- 200 a year. A cover over either end of a driverless vehicle, between deck and steel hull; it carries two antennas and an emergency stop button.
- Datum: floor under the vehicle's middle; this end at y = −600.
- Hull: 878 wide, corners R75; its edge meets the cap at z 305. Notches for locating tabs: x ±37 down to z 291; on both sides y −371 to −346, down to z 252.
- Deck: ends at y −478, top z 370; its side edges taper from (−346, z 322.5) to (−444, z 358).
- Steel under the deck, top z 364, reaches out to bear the cap's upper edge.
- Nothing may stand above z 379, where loads pass.
- Antennas at (±306, −553): flange Ø84, two M4 screws 71 apart, a lead between. Steel shelves beneath bear a foot, sloping 8° down to the end, and take the inner screws.
- Stop button: 22 mm, at x 0, facing up and outward so that a hand finds it.
- Steel block behind the end wall, top near z 317: M5 threads at (±22, −586.5).

Two hundred large, shallow shells a year suit vacuum forming: one male tool, 6 mm ABS sheet, about 3.6 mm left after the draw. Injection tooling for a shell 878 wide would never pay back. Forming asks for draft, 1.5° on the outer walls, and for round edges, R3 inside. The side walls of the stop button's scoop are up to 22 mm high; upright, they would bind on the tool, so they lean outward by 3°. Into a sharp hollow edge the sheet would draw thin, or bridge it. So every hollow edge, in the scoop and at the foot of each step, has R3 outside, which is R6.6 on the tool.

Each corner is a ledge sloping 8°, parallel to the steel shelf, so the antenna's flange and the shelf clamp the plastic flat. The middle is raised to z 367.6. A scoop in it seats the stop button, tilted 33° up from the horizontal, so its head stays below the passing loads.

The router trims tabs that clear the hull's notches by 1 mm at each edge; they locate the cap without screws at its sides. The M5 holes are 8.5 mm, for steel sleeves that carry the screws' preload past the plastic. At each antenna the inner screw hole is 6.6 mm against 4.5 outside, which lets the cap settle over the shelf's fixed thread.

The model, in FreeCAD:

```python
"""End cap."""

import math
import FreeCAD as App
import Part
from FreeCAD import Vector

LENGTH = 1200
WIDTH = 878
DECK_Z = 370
END, SIDE = LENGTH / 2, WIDTH / 2
CORNER_R = 75
WALL = 6  # hull, skirt, deck and their flush inserts
GAP = 1  # seam round a flush insert
SEAM_Z = 305
SIDE_Z = 322
TAB_Y, TAB_Z = (346, 371), 252  # notch for a cap's side tab
NOSE_TAB_X, NOSE_TAB_Z = 37, 291  # notch for its middle tab
BUTTON_HOLE = 22.5
CAP_T, CAP_R, CAP_DRAFT, CAP_BACK = 3.6, 3, 1.5, 479  # wall as formed
LEDGE_Y, LEDGE_Z, LEDGE_SLOPE, LEDGE_TOP_Y = 505, 334, 8, 488
BROW_X, BROW_Y, BROW_Z, BROW_DRAFT = 222, 545, 323, 15  # the raised middle: crown's half width and edge, foot
SCOOP_X, SCOOP_Z, SCOOP_DRAFT, STOP_TILT, STOP_Z = 38, 321, 3, 33, 347  # seat of the stop button
CAP_SCREW_X, CAP_BLOCK = 22, (80, 50, 15)
CAP_SLEEVE_D = 8
DOME_X = 306
DOME_Y = 553
DOME_HOLES = 71
DOME_LEAD = 12
CLEAR = {3: 3.4, 4: 4.5, 5: 5.5, 6: 6.6, 8: 9, 10: 11}
SIDES = (-1, 1)
X = Vector(1, 0, 0)
Z = Vector(0, 0, 1)


def cos(a):
    return math.cos(math.radians(a))


def tan(a):
    return math.tan(math.radians(a))


def at(x, y, z, tilt=0):
    """A place whose own z leans from the vertical towards the front."""
    return App.Placement(Vector(x, y, z), App.Rotation(X, tilt))


def outline(points, inset=0):
    face = Part.Face(Part.makePolygon(points + points[:1]))
    return face.makeOffset2D(-inset, 2) if inset else face


def along_prism(points, half_width, inset=0):
    """A profile in y and z, extruded to both sides."""
    face = outline([Vector(-half_width, y, z) for y, z in points], inset)
    return face.extrude(Vector(2 * half_width, 0, 0))


def rounded_rectangle(inset, z):
    """The hull's outline, set in."""
    x, y = SIDE - CORNER_R, END - CORNER_R
    arcs = [Part.makeCircle(CORNER_R - inset, Vector(cx, cy, z), Z, a, a + 90)
            for cx, cy, a in ((x, y, 0), (-x, y, 90), (-x, -y, 180), (x, -y, 270))]
    edges = []
    for arc, following in zip(arcs, arcs[1:] + arcs[:1]):
        edges += [arc, Part.makeLine(arc.Vertexes[-1].Point, following.Vertexes[0].Point)]
    return Part.Wire(edges)


def block(xs, ys, zs):
    return Part.makeBox(*(abs(b - a) for a, b in (xs, ys, zs)), Vector(min(xs), min(ys), min(zs)))


def drill(shape, places, d, depth):
    for place in places:
        hole = Part.makeCylinder(d / 2, depth, Vector(0, 0, -depth))
        hole.Placement = place
        shape = shape.cut(hole)
    return shape


CAP_TOP = DECK_Z - WALL + CAP_T
DOMES = [at(s * DOME_X, -DOME_Y, LEDGE_Z - (DOME_Y - LEDGE_Y) * tan(LEDGE_SLOPE), LEDGE_SLOPE) for s in SIDES]
STOP_SEAT = at(0, -BROW_Y - (CAP_TOP - STOP_Z) * tan(STOP_TILT), STOP_Z, 90 - STOP_TILT)
CAP_SCREWS = [at(s * CAP_SCREW_X, WALL + CAP_BLOCK[2] / 2 - END, SCOOP_Z) for s in SIDES]
CAP_FOOT = TAB_Z - 12
CAP_SLEEVE_HOLE, DOME_SCREW_HOLES = CAP_SLEEVE_D + GAP / 2, (CLEAR[4], CLEAR[6])  # the wider hole leaves the cap room over the steel shelf's thread
CAP_SHOULDER = (-TAB_Y[0], SIDE_Z - 1.5), (-467, CAP_TOP - CAP_T - 1)  # the side's top edge follows the deck's taper


def cap_hollow(along, across):
    """Room to cut from the cap's faces, by its outlines along y and across x. Its round edges leave the cap's hollow edges CAP_R outside."""
    hollow = along_prism(along, WIDTH, CAP_R)
    face = outline([Vector(x, 0, z) for x, z in across], CAP_R)
    hollow = hollow.common(face.extrude(Vector(0, -LENGTH, 0))).Solids[0]
    return hollow.makeOffsetShape(CAP_T + 2 * CAP_R, 1e-4, inter=True, join=0)


def cap_facets():
    """The cap's faces, set in by its wall and the radius of its edges."""
    front, back, low, depth = -END - 20, -TAB_Y[0] + 16, CAP_FOOT - 10 - CAP_R, CAP_T + CAP_R
    # the raised middle, at first over the whole width, and the ridge along the deck
    core = along_prism([(front, low), (back, low), (back - 5, SIDE_Z + 6), (-440, CAP_TOP), (-BROW_Y, CAP_TOP),
                        (front, BROW_Z + (front + END) * (CAP_TOP - BROW_Z) / (END - BROW_Y))],
                       SIDE + 10, depth)
    inset = depth / cos(CAP_DRAFT) - (TAB_Z - CAP_FOOT) * tan(CAP_DRAFT)
    hull = Part.makeLoft([rounded_rectangle(inset, CAP_FOOT),
                          rounded_rectangle(inset + (DECK_Z - CAP_FOOT) * tan(CAP_DRAFT), DECK_Z)], True, True)
    core = core.common(hull)
    top = DECK_Z + 10
    ridge = -LEDGE_Y + (top - LEDGE_Z) * (LEDGE_Y - LEDGE_TOP_Y) / (CAP_TOP - LEDGE_Z)
    for s in SIDES:  # ledges for the domes
        core = core.cut(cap_hollow(
            [(front, LEDGE_Z + (front + LEDGE_Y) * tan(LEDGE_SLOPE)), (-LEDGE_Y, LEDGE_Z), (ridge, top), (front, top)],
            [*[(s * (BROW_X + (CAP_TOP - z) * tan(BROW_DRAFT)), z) for z in (low, top + 10)], (s * (SIDE + 20), top + 10), (s * (SIDE + 20), low)]))
    # scoop for the stop button
    core = core.cut(cap_hollow(
        [(front, SCOOP_Z), *[(-BROW_Y - (CAP_TOP - z) * tan(STOP_TILT), z) for z in (SCOOP_Z, top)], (front, top)],
        [(s * (SCOOP_X + (z - SCOOP_Z) * tan(SCOOP_DRAFT)), z) for s, z in ((-1, low), (1, low), (1, top + 10), (-1, top + 10))]))
    return core.Solids[0]


def cap_body(facets, wall):
    """With no wall, the inside of a cap, over which the sheet is formed."""
    return facets.makeOffsetShape(CAP_R + wall, 1e-4, inter=True, join=0)


facets = cap_facets()
cap = cap_body(facets, CAP_T).cut(cap_body(facets, 0))
room = along_prism([(-END, 0), (-END, DECK_Z), (-CAP_BACK, DECK_Z), (-CAP_BACK, CAP_SHOULDER[1][1]), *CAP_SHOULDER[::-1], (-TAB_Y[0], 0)],
                   SIDE + 10)
room = room.common(block((-WIDTH, WIDTH), (-END, -TAB_Y[0] - GAP), (TAB_Z + GAP, DECK_Z)))
cap = cap.common(room)
for s in SIDES:
    cap = cap.cut(block((s * (NOSE_TAB_X - GAP), s * WIDTH), (-LENGTH, GAP - TAB_Y[1]), (0, SEAM_Z)))
cap = cap.cut(block((-NOSE_TAB_X, NOSE_TAB_X), (-LENGTH, 0), (0, NOSE_TAB_Z + GAP)))
cap = drill(cap, [STOP_SEAT], BUTTON_HOLE, CAP_T + 1)
cap = drill(cap, CAP_SCREWS, CAP_SLEEVE_HOLE, CAP_T + 1)
cap = drill(cap, DOMES, DOME_LEAD, CAP_T + 1)
for s, d in zip(SIDES, DOME_SCREW_HOLES):
    cap = drill(cap, [dome * at(0, s * DOME_HOLES / 2, 0) for dome in DOMES], d, CAP_T + 1)

result = cap
Part.show(result)
```
